- Closes a toy quadcopter from below, covers the wires in its arms and guides a slide-in battery pack.
- Datum: ground is z = 0, y runs to the tail, origin midway between the rotors.
- Upper shell: rim at z 21. Eight screw bosses end at z 21.9, at radii 33 and 51 mm on four diagonal arms. Screws are 1.4 × 5 mm with 2.7 mm heads.
- Motor tubes: 13.6 mm across at the rim, axes at radius 63.3 mm. Each has a wire groove about 4 mm wide facing inward, to be covered from z 5 up.
- Pack: 27.5 mm wide, underside z 16.2, front y −23, leaving rearward. The tail behind y 34.5 belongs to it.
- Nose: a separate piece in an opening of the front wall, 20.6 mm wide, chin at z 12.6, back at y −41.3. Its 1 mm tabs reach out to x ±11.6 and down to z 18 behind that wall, and must be held there.
- Battery socket: underside z 19. Its holder has 1.1 mm side slots at y −27.8, which must pass on the plug's push of 5 N.
- Front left and rear right rotors turn clockwise; each arm must show its sense underneath.
- Belly at least 8 mm off the ground.
- 50,000 a year.

Belly, arm covers and wire ducts are one ABS injection moulding, parted at the rim, so eight screws close everything at once. The belly wall is 1 mm thick and bottoms at z 10.

Two floor rails at x ±8 carry the pack at z 16.2. Side rails leave 0.2 mm each side and flare from y 29 to the mouth, so that the pack finds its way in. Two crossed ribs form a pedestal under the socket; the one along x enters the holder's slots and takes the plug's push.

Each arm cover has two screw seats 1.1 mm thick, which leaves 3.9 mm of screw in the boss. Low lips at radius 39 to 45 mm locate the cover inside the arm. At its end a duct runs down the motor tube to z 5 and closes the groove.

Two stop ribs at y −41.2 trap the nose's tabs behind the front wall. Tabs on the cross frames rise 1.5 mm into the upper shell and line up the rims. One raised bar under an arm means clockwise, two mean anticlockwise.

The model, in build123d:

```python
"""Lower shell."""

import math
from functools import cache
from build123d import *

ROTOR_R = 70
ARMS = {"front left": -45, "front right": -135, "rear right": 135, "rear left": 45}
CLOCKWISE = ("front left", "rear right")
SEAM = 21  # upper and lower shell meet here
WALL = 1
RIB = 0.9  # the least that fills
DRAFT = 0.6
GAP, PLAY = 0.1, 0.3  # where pieces locate each other, and where one must pass or catch
ROOF_ROWS = [
    (-45, 12.9, [(0, 27.6), (4.4, 27.3), (8.2, 26.4), (10.9, 25.1), (12.4, 23.3)]),
    (-35, 16.4, [(0, 34.2), (5, 33.6), (9.2, 32), (12.8, 29.6), (15.4, 25.9)]),
    (-25, 18.4, [(0, 39.5), (5.3, 38.6), (9.2, 36.4), (13.2, 33.1), (16.9, 28.2)]),
    (-15, 19.5, [(0, 43.8), (5.5, 42.9), (9.1, 40), (12.7, 35.2), (17.4, 29.6)]),
    (-5, 19.8, [(0, 45.8), (5.7, 44.9), (9.4, 41.8), (12.5, 36), (17.6, 30.1)]),
    (5, 19.8, [(0, 44.9), (5.6, 44), (9.3, 41), (12.7, 35.7), (17.6, 29.9)]),
    (15, 19.2, [(0, 41.9), (5.4, 41), (9.1, 38.7), (12.8, 34.6), (17.2, 29.3)]),
    (25, 17.9, [(0, 37.8), (5.2, 37.2), (9.1, 35.7), (12.8, 32.9), (16.4, 28)]),
    (35, 16.2, [(0, 34.2), (5, 33.8), (9, 32.7), (12.6, 30.7), (15.2, 26.5)]),
    (45, 13.9, [(0, 31), (4.5, 30.7), (8.1, 29.9), (11.1, 28.3), (13.2, 25.1)]),
    (55, 11.3, [(0, 28), (3.8, 27.8), (6.7, 27.2), (9.1, 26), (10.7, 23.8)])]
KEEL_Z = (10.9, 10.4, 10.1, 10, 10, 10, 10.2, 10.8, 12, 13.8, 16)  # under each row
BELLY_FORM = [(0, 1), (0.33, 0.99), (0.62, 0.94), (0.84, 0.77), (0.96, 0.42)]  # shares of half width and depth
BONNET_ROWS = [(-48, 22.8), (-42, 27.3), (-36, 30.8), (-30, 33.5), (-24, 35.5), (-18, 36.9), (-12, 38), (-6, 38.9), (0, 39.5)]
BONNET_R = 45
STEP_AT, STEP_LEAN = (0, -9, 37.7), 13
NOSE_Y, TAIL_Y = -44.4, 45.6
NOSE_EDGE_R, STEP_EDGE_R = 1.2, 0.5
ARM_ROOT, ARM_TIP = (20, 4.9, 29.7, 19), (60, 3.9, 29, 19.7)
ARM_FORM = [(0, 1), (0.42, 0.99), (0.75, 0.94), (0.9, 0.77), (0.96, 0.42)]
BLEND = {"waist": 10, "top": 5, "end": 4, "pod": 1.5}  # how far each blend runs along the arm
ARM_SCREWS_R = (33, 51)
SCREW_SEAT_Z, BOSS_Z = 20.8, 21.9
TAIL_SEAM_Y = 34.5
TAIL_STEP_Y = 31.6
TAIL_STEP_HALF = 10
TAIL_GAP = 0.25
NOSE_HALF = 10.3
NOSE_CHIN_HALF = 8.7
NOSE_Z = (12.6, 23.6, 24.5)
NOSE_BACK_Y = -41.3
CENTRES = 6.7  # from the rotor's axis inward to the motor tube's
POD_TOP = 31
TUBE_R = 6.8
FOOT_R = 6.45
DUCT_Z = 5
SLOT_HALF = 1.9  # half the width of the motor tube's wire groove at its top
HAND_BARS = {True: 1, False: 2}
BAR = (0.7, 2.4, 0.25)
BAR_PITCH = 1.7
ARM_BAR_R = 41
PACK_HALF = 13.7
PACK_Z = (16.2, 26.6)
PLUG_Z = 21.5
SOCKET = (7.5, 7, 5.1)
SOCKET_Y = -24.3
BAY_PLAY, FLOOR_RAIL_X, RAIL_Y = 0.25, 8, (-22, 0, 29, 34)  # where floor rails, side rails and their flare begin, and the mouth
FRAMES = {-35: (12, 14.9), -17: (15.3, 17.5), 0: (15.3, 18.5), 29.5: (14.8, 15.8)}  # y of each frame, and the span of its tab
SCREW_D = 1.4
SCREW_HEAD_D = 2.7


def slope(angle):
    return math.tan(math.radians(angle))


def turned(profile):
    """A solid of revolution about z from points (r, z)."""
    with BuildPart() as solid:
        with BuildSketch(Plane.XZ):
            Polygon(*profile, align=None)
        revolve()
    return solid.part


def post(r, tip, root, draft=DRAFT):
    """A round boss or pin of radius r at its tip, with draft toward its root."""
    return turned([(0, tip), (r, tip), (r + abs(root - tip) * slope(draft), root), (0, root)])


def rib(x, y, tip, root, corner=0):
    """A rib over the ranges x and y at its tip, with draft toward its root."""
    grow = 2 * abs(root - tip) * slope(DRAFT)
    with BuildPart() as solid:
        with BuildSketch(Plane((sum(x) / 2, sum(y) / 2, root), x_dir=(1, 0, 0), z_dir=(0, 0, tip - root))):
            Rectangle(abs(x[1] - x[0]) + grow, abs(y[1] - y[0]) + grow)
        extrude(amount=abs(root - tip), taper=DRAFT)
        if corner:
            fillet(solid.edges().group_by(Axis.Z)[1], corner)
    return solid.part


def slab(x, y, z):
    """A plain box over three ranges."""
    return Solid.make_box(*(abs(b - a) for a, b in (x, y, z)), Plane((min(x), min(y), min(z))))


def prism(sketch, z):
    """A sketch stood up over the range z."""
    with BuildPart() as solid:
        with BuildSketch(Plane.XY.offset(z[0])):
            add(sketch)
        extrude(amount=z[1] - z[0])
    return solid.part


def across(profile, x):
    """A profile of points (y, z) drawn out over the range x."""
    with BuildPart() as solid:
        with BuildSketch(Plane.YZ.offset(min(x))):
            Polygon(*profile, align=None)
        extrude(amount=abs(x[1] - x[0]), dir=(1, 0, 0))
    return solid.part


def about(middle, width):
    return middle - width / 2, middle + width / 2


def pod_place(angle, x=0, z=0):
    return Rot(0, 0, angle) * Pos(ROTOR_R + x, 0, z)


def arch(points, half, way):
    """A symmetric curve from rim to rim through points that run from the crown outward; way is 1 above the seam, -1 below."""
    side = [*points, (half, SEAM)]
    chain = [Vector(-x, 0, z) for x, z in side[:0:-1]] + [Vector(x, 0, z) for x, z in side]
    return Edge.make_spline(chain, [Vector(slope(3), 0, way), Vector(slope(3), 0, -way)], scale=False)


def formed(form, half, crown, way):
    return arch([(half * u, SEAM + (crown - SEAM) * v) for u, v in form], half, way)


def sections(stations, inset, way, count):
    """Points on each (y, arch), moved in by inset; a room runs a little past the seam."""
    outer = [[curve @ (k / count) + Vector(0, y, 0) for k in range(count + 1)] for y, curve in stations]
    grid = []
    for i, (_, curve) in enumerate(stations):
        before, after, row = outer[max(i - 1, 0)], outer[min(i + 1, len(outer) - 1)], []
        for k, point in enumerate(outer[i]):
            along, run = curve % (k / count), after[k] - before[k]
            inward = Vector(along.Z, 0, -along.X) * way
            point += inward * inset * math.hypot(1, run.dot(inward) / run.Y)
            row.append(point if 0 < k < count else Vector(point.X, point.Y, SEAM - way * 0.4 * bool(inset)))
        grid.append(row)
    return grid


def skinned(*grids):
    """A solid, flat at the seam, under a run of lofts through rows of points; each loft starts where the last one ends."""
    lofts = [[Edge.make_spline(list(row), parameters=list(range(len(row)))) for row in grid] for grid in grids]
    sides = [face for curves in lofts for face in Shell.make_loft([Wire([curve]) for curve in curves]).faces()]
    ends = lofts[0][0], lofts[-1][-1]
    chords = [Edge.make_line(end @ 0, end @ 1) for end in ends]
    rim = [edge for face in sides for edge in face.edges() if abs((edge @ 0.5).Z - (edge @ 0).Z) < 1e-4 and abs((edge @ 0).Z - (ends[0] @ 0).Z) < 1e-4]
    solid = Solid(Shell([*sides, Face(Wire(rim + chords)), *(Face(Wire([end, chord])) for end, chord in zip(ends, chords))]))
    return solid.fix() if solid.volume > 0 else Solid(Shell(solid.shell().wrapped.Complemented()))


def step_plane(behind=0):
    """The face of the roof step, which holds the windscreen."""
    return Plane(STEP_AT, x_dir=(1, 0, 0), z_dir=(0, -1, slope(STEP_LEAN))).offset(-behind)


def bonnet_cut(inset):
    """What is taken off the hull ahead of the roof step."""
    with BuildPart() as cut:
        for k, (y, crown) in enumerate(BONNET_ROWS):
            a, b = BONNET_ROWS[max(k - 1, 0)], BONNET_ROWS[min(k + 1, len(BONNET_ROWS) - 1)]
            top = crown - inset * math.hypot(1, (b[1] - a[1]) / (b[0] - a[0]))
            edge = top - BONNET_R + math.sqrt(BONNET_R**2 - 22**2)
            with BuildSketch(Plane.XZ.offset(-y)):
                with BuildLine():
                    ThreePointArc((-22, edge), (0, top), (22, edge))
                    Polyline((22, edge), (22, 55), (-22, 55), (-22, edge))
                make_face()
        loft()
        split(bisect_by=step_plane(2 * inset), keep=Keep.TOP)
    return cut.part


def end_faces(inset, way):
    """Nose and tail: convex in plan, and leaning in from the seam."""
    with BuildPart() as limits:
        for rise in (-1, 30):
            nose, tail = NOSE_Y + inset + rise * (0.05 if way > 0 else 0.17), TAIL_Y - inset - rise * 0.1
            with BuildSketch(Plane.XY.offset(SEAM + way * rise)):
                with BuildLine():
                    front = ThreePointArc((-25, nose + 2), (0, nose), (25, nose + 2))
                    back = ThreePointArc((-25, tail - 4), (0, tail), (25, tail - 4))
                    Line(front @ 0, back @ 0)
                    Line(front @ 1, back @ 1)
                make_face()
        loft(ruled=True)
    return limits.part


@cache
def hull(way, inset=0):
    if way > 0:
        return skinned(sections([(y, arch(points, half, 1)) for y, half, points in ROOF_ROWS], inset, 1, 26))
    return skinned(sections([(y, formed(BELLY_FORM, half, keel, -1)) for (y, half, _), keel in zip(ROOF_ROWS, KEEL_Z)], inset, -1, 20))


@cache
def fuselage(way, inset=0):
    """The body above (1) or below (-1) the seam; with inset, the room inside it."""
    with BuildPart() as body:
        add(hull(way, inset))
        if way > 0:
            add(bonnet_cut(inset), mode=Mode.SUBTRACT)
        add(end_faces(inset, way), mode=Mode.INTERSECT)
        if not inset:
            fillet(body.faces().sort_by(Axis.Y)[0].edges().filter_by(lambda edge: abs(edge.center().Z - SEAM) > GAP), NOSE_EDGE_R)
        if not inset and way > 0:
            fillet(body.faces().filter_by(step_plane())[0].edges().sort_by(Axis.Z)[-1], STEP_EDGE_R)
    return body.part


def arm_ends(angle, way, inset=0):
    """Points round the plain arm at its root and at its tip."""
    stations = [(r, formed(ARM_FORM, half, top if way > 0 else under, way)) for r, half, top, under in (ARM_ROOT, ARM_TIP)]
    return [[p.rotate(Axis.Z, angle - 90) for p in row] for row in sections(stations, inset, way, 20)]


def blend(face, start, toward, outward, reach):
    """Points that curve off a line of the arm, run into the face almost tangent and end just under it."""
    lift = Vector(0, 0, (face.center().Z - start.Z) * 0.002)
    hit, normal = min(face.find_intersection_points(Axis(start + lift, toward)), key=lambda found: (found[0] - start).length)
    sideways = (outward - toward * (outward.dot(normal) / toward.dot(normal))).normalized()
    landing = face.closest_points(hit + sideways * reach)[0]
    landing -= face.normal_at(landing) * (0.1 + 0.02 * reach) * math.copysign(1, -face.normal_at(hit).dot(toward))
    return [(hit - lift - toward * reach) * (1 - s) ** 2 + hit * 2 * s * (1 - s) + landing * s * s for s in (0, 0.25, 0.5, 0.75, 1)]


def in_cabin(point):
    return Vector(8, point.Y, (point.Z + SEAM) / 2)


@cache
def arm_rows(angle, way):
    """Rows of points round a left arm: in the cabin, five in its blend into the fuselage and, above the seam, five in that into the motor tube."""
    root, tip = arm_ends(angle, way)
    radial, flank = Vector(1, 0, 0).rotate(Axis.Z, angle), hull(way).faces().filter_by(GeomType.BSPLINE)[0]
    tube = pod_place(angle, -CENTRES) * motor_tube().faces().filter_by(GeomType.CONE).sort_by(Axis.Z)[-1]
    lines = []
    for k, (a, b) in enumerate(zip(root, tip)):
        along, turn = (b - a).normalized(), math.pi * k / (len(root) - 1)
        outward = radial.rotate(Axis.Z, 90) * math.cos(turn) + Vector(0, 0, way * math.sin(turn) ** 2)
        side = BLEND["waist" if math.cos(turn) * angle < 0 else "end"]
        inner = blend(flank, (a + b) / 2, -along, outward, BLEND["top"] + (side - BLEND["top"]) * math.cos(turn) ** 4)
        line = [in_cabin(inner[-1]), *inner[::-1]]
        if way > 0:
            outer = blend(tube, (a + b) / 2, along, outward, BLEND["pod"])
            line += [*outer, b + radial * 2]
        else:
            line.append(b)
        lines.append([Vector(p.X, p.Y, SEAM) for p in line] if k in (0, len(root) - 1) else line)
    return list(zip(*lines))


@cache
def arm(angle, way):
    if abs(angle) > 90:
        return arm(math.copysign(180, angle) - angle, way).mirror(Plane.YZ)
    rows = arm_rows(angle, way)
    return skinned(rows[:2], rows[1:6], rows[5:7], *([rows[6:11], rows[10:]] if way > 0 else []))


def motor_tube():
    return turned([(0, 0), (FOOT_R, 0), (TUBE_R, SEAM), (TUBE_R - 0.18, POD_TOP), (0, POD_TOP)])


def nose_outline(grow=0):
    chin, corner, crown = NOSE_Z
    with BuildSketch() as outline:
        with BuildLine():
            half = [(NOSE_HALF, corner), (NOSE_HALF, SEAM - 0.6), (NOSE_CHIN_HALF, chin)]
            Polyline(*half, *[(-x, z) for x, z in half[::-1]])
            ThreePointArc((-NOSE_HALF, corner), (0, crown), (NOSE_HALF, corner))
        make_face()
        corners = outline.vertices().group_by(Axis.Y)
        fillet(corners[-1], 1.2)
        fillet(outline.vertices().group_by(Axis.Y)[0], 2.2)
        if grow:
            offset(amount=grow, kind=Kind.INTERSECTION)
    return outline.sketch


def along_nose(sketch, y):
    """A sketch of (x, z) drawn out over the range y."""
    return Plane.XZ.location * prism(sketch, (-y[1], -y[0]))


def nose_opening():
    return along_nose(nose_outline(GAP), (NOSE_Y - 2, NOSE_BACK_Y))


def behind_seam(way, margin=0):
    """All that lies behind the tail seam, which is stepped on the roof; it leans back a little for draft."""
    with BuildPart() as space:
        for z in (SEAM - way, SEAM + way * 17):
            shift = margin + abs(z - SEAM + way) * slope(DRAFT)
            with BuildSketch(Plane.XY.offset(z)):
                half = [(25, 60), (25, TAIL_SEAM_Y + shift), (TAIL_STEP_HALF - shift, TAIL_SEAM_Y + shift), (TAIL_STEP_HALF - shift, TAIL_STEP_Y + shift)][:4 if way > 0 else 2]
                Polygon(*half[::-1], *[(-x, y) for x, y in half], align=None)
        loft(ruled=True)
    return space.part


def arm_screws():
    return [Rot(0, 0, angle) * Pos(r, 0) for angle in ARMS.values() for r in ARM_SCREWS_R]


def screw_wells():
    return [place * post(SCREW_HEAD_D / 2 + 0.12, SCREW_SEAT_Z, 17) for place in arm_screws()]


def hand_bars(clockwise, r, z):
    """The bars that tell a rotor's hand, along x from r, over the range z."""
    return [rib(about(r + k * BAR_PITCH, BAR[0]), about(0, BAR[1]), *z) for k in range(HAND_BARS[clockwise])]


tab_top, rail_x, (front, middle, flare, mouth) = SEAM + 1.5, PACK_HALF + BAY_PLAY, RAIL_Y
socket_middle, socket_foot = SOCKET_Y - SOCKET[1] / 2, PLUG_Z - SOCKET[2] / 2
with BuildPart() as shell:
    add(fuselage(-1))
    add([arm(angle, -1) for angle in ARMS.values()])
    add(fuselage(-1, WALL), mode=Mode.SUBTRACT)
    add([pod_place(angle, -CENTRES) * post(TUBE_R + 0.12, SEAM + 1, 18) for angle in ARMS.values()], mode=Mode.SUBTRACT)
    # Under each arm a duct closes the groove in the motor tube
    add([pod_place(angle, -CENTRES) * rib((-TUBE_R - 0.7, -TUBE_R + 0.3), about(0, 2 * SLOT_HALF - 0.45), DUCT_Z, SEAM, 0.3) for angle in ARMS.values()])
    # Frames, the pack's rails with their flared mouth, nose stops and the socket's pedestal stand on the belly
    with BuildPart():
        for side in (-1, 1):
            for y, (inner, outer) in FRAMES.items():
                add(rib((side * min(inner, rail_x + PLAY), side * 21), about(y, RIB), SEAM, 9))
                add(rib((side * inner, side * outer), about(y, RIB - GAP), tab_top, SEAM - 0.5))
            with BuildSketch(Plane.XY.offset(9)):
                inner = rail_x - (SEAM - 9) * slope(DRAFT)
                outer = 2 * rail_x + RIB - inner
                rail = [(inner, middle), (outer, middle), (outer, flare + RIB / 2), (19, flare + RIB / 2), (19, mouth + 1), (inner + 1.8, mouth + 1), (inner, flare)]
                Polygon(*[(side * x, y) for x, y in rail][::side], align=None)
            extrude(amount=SEAM - 9, taper=DRAFT)
            add(rib(about(side * FLOOR_RAIL_X, RIB), (front, mouth), PACK_Z[0], 9))
            add(across([(mouth - 2, PACK_Z[0]), (mouth + 1, PACK_Z[0] - 1.8), (mouth + 1, PACK_Z[0])], about(side * FLOOR_RAIL_X, 2)), mode=Mode.SUBTRACT)
            add(rib((side * (NOSE_HALF - 0.5), side * 16), (NOSE_BACK_Y + GAP, NOSE_BACK_Y + GAP + RIB), SEAM, 9))
        add(rib(about(0, RIB), about(socket_middle, SOCKET[1] - 1), socket_foot, 9))
        add(rib(about(0, SOCKET[0] + 3), about(socket_middle, RIB), socket_foot, 9))
        add(fuselage(-1, WALL / 2) + slab((-22, 22), (-45, 45), (SEAM, tab_top + 1)), mode=Mode.INTERSECT)
    # Screw cups and a lip that locate each arm cover in its arm, and the bars that tell its rotor's hand
    add([place * post(2.45, BOSS_Z, SEAM - 0.5) for place in arm_screws()])
    add([Rot(0, 0, angle) * rib((39, 45), (side * 2.2, side * 3.1), BOSS_Z, SEAM - 0.5) for angle in ARMS.values() for side in (-1, 1)])
    underside = ARM_ROOT[3] + (ARM_TIP[3] - ARM_ROOT[3]) * (ARM_BAR_R - ARM_ROOT[0]) / (ARM_TIP[0] - ARM_ROOT[0])
    add([Rot(0, 0, angle) * bar for name, angle in ARMS.items() for bar in hand_bars(name in CLOCKWISE, ARM_BAR_R, (underside - BAR[2], underside + 0.5))])
    add(screw_wells(), mode=Mode.SUBTRACT)
    add([place * post(SCREW_D / 2 + 0.1, SCREW_SEAT_Z, BOSS_Z + 1) for place in arm_screws()], mode=Mode.SUBTRACT)
    add([nose_opening(), behind_seam(-1, -TAIL_GAP)], mode=Mode.SUBTRACT)

result = shell.part
```
